Where two conveyors of a can palletizer meet, their 3 mm side channels, 174 mm high inside, butt end to end and must be joined from within, 400 joints a year. Two drums with 30 mm journals lie 95 mm either side of the joint, 103 mm above the channel's inner floor, and must go in and out from below once the channels are off; each runs in a flange bearing outside the channel with three M8 screws, at 50 mm (20 above and below the axis) and 79 mm beyond the drum's axis. Each bearing pulls away from the joint with up to 2.5 kN, a 50 mm square cross tube meets the joint from inside, and the area is wiped down wet.

One plate can join the channels, take both bearings' screws and hold the cross tube. The two bearings pull in opposite directions, so the plate also carries that pull across the joint.

It is laser-cut from 8 mm stainless 304, 414 × 152 mm, which fits inside the channel. Ten holes are tapped M8: six for the bearings and four along the lower edge, two for each channel. The 8 mm thickness gives over six turns of thread, so nobody has to hold nuts inside the channel.

Two slots 36 mm wide, open at the bottom, let the 30 mm journals pass upward with 3 mm on each side. With the channels off, a drum can then be changed while the plate stays in place. The solid middle between the slots is where the cross tube is welded.

The model, in build123d:

```python
"""Splice plate. x runs from the joint, y upward from the drums' axes, which lie 103 above the channel's inner floor."""

from build123d import *

NEAR, FAR = SIDES = (-1, 1)
NUT_PLATE = 8
FLANGE_BOLTS = [(50, -20), (50, 20), (79, 0)]
JOINT_X = -1855
LAYER_X = (-1760, -520)
SPLICE_BOLTS = [(x, -70) for x in (-150, -40, 40, 150)]


def pierce(d, points):
    with Locations(*points):
        Circle(d / 2, mode=Mode.SUBTRACT)


def oblong(x0, x1, y0, y1, r=3, mode=Mode.ADD):
    with Locations(((x0 + x1) / 2, (y0 + y1) / 2)):
        RectangleRounded(abs(x1 - x0), abs(y1 - y0), r, mode=mode)


x = LAYER_X[0] - JOINT_X
with BuildPart() as p:
    with BuildSketch():
        oblong(-x - 112, x + 112, -88, 64, 6)
        for s in SIDES:
            oblong(s * x - 18, s * x + 18, -120, 18, 17, Mode.SUBTRACT)
        pierce(8, [*SPLICE_BOLTS, *[(s * (x + a), b) for s in SIDES for a, b in FLANGE_BOLTS]])
    extrude(amount=NUT_PLATE / 2, both=True)

result = p.part
```
